Two hinges join a door plate to a cabinet wall, both of 1.2 mm steel, and students pull the door past its stops with 30 N at a handle 394 mm from the hinge line, which makes 11.8 N m, or 5.9 N m a hinge. This part sits behind the sheet, receives the hinge screws and keeps the sheet from folding; each hinge is 38 mm long with two M3 screws 22 mm apart, and the hinge centres are 82 and 248 mm above the bench. On the door, the sheet ends 5.6 mm outside the line of screws, and a plastic block 24 mm long, centred at 115 mm, reaches from that edge to 5 mm inside the line; door and wall each take one, 500 a year.

The sheet alone would fold. Over the hinge's 38 mm, less two holes, 1.2 mm of steel sees 5,900 / (29 x 1.2² / 6) = 850 MPa. A 3 mm strip brings this to 5,900 / (29.6 x 3² / 6) = 133 MPa, below the 140 MPa or so at which the softest DC01 yields. The strip also runs on past each hinge and shares the load with more of the sheet.

One piece of 30 x 218 mm spans both hinges, so all four threads keep their spacing. They are clinch nuts in 4.2 mm holes, because nobody can hold a loose nut inside the finished door.

A notch 12 mm deep and 27 mm long clears the plastic block by 1.4 mm at its end and 1.5 mm on either side. On the wall the notch does nothing, but it lets one part serve both places.

The strip is laser cut, tumbled, spot welded to its sheet and powder coated with it.

The model, in build123d:

```python
"""Hinge backing. Holds the door hinges' nuts and spreads the load of their stops along door plate or wall; the notch clears the plastic block.
Drawn flat, as it lies on the door: x counts from the cabinet's middle, y is the height above the bench."""

from build123d import *

clinch3 = 4.2
half = 203
overhang = 2
wall = 2.4
liner_play = 1
knuckle = 3.5
door_hinges = (82, 248)
leaf_holes = (-11, 11)
liner_hole = 10.5
door_leaf_holes = [(liner_hole - half - knuckle, h + z) for h in door_hinges for z in leaf_holes]
backing_size = (30, 218)
backing_t = 3
backing_notch = 12
side_block_z = 115


def holes(d, places, mode=Mode.SUBTRACT):
    with Locations(*places):
        Circle(d / 2, mode=mode)


def cutout(at, length, width, radius=0, rotation=0):
    with Locations(at):
        if radius:
            RectangleRounded(length, width, radius, rotation, mode=Mode.SUBTRACT)
        else:
            Rectangle(length, width, rotation, mode=Mode.SUBTRACT)


block_length = 24

edge = wall + liner_play - half - overhang
with BuildPart() as backing:
    with BuildSketch():
        with Locations((edge + backing_size[0] / 2, sum(door_hinges) / 2)):
            RectangleRounded(*backing_size, 2)
        cutout((edge, side_block_z), 2 * backing_notch, block_length + 3, 2)
        holes(clinch3, door_leaf_holes)
    extrude(amount=backing_t)

result = backing.part
```
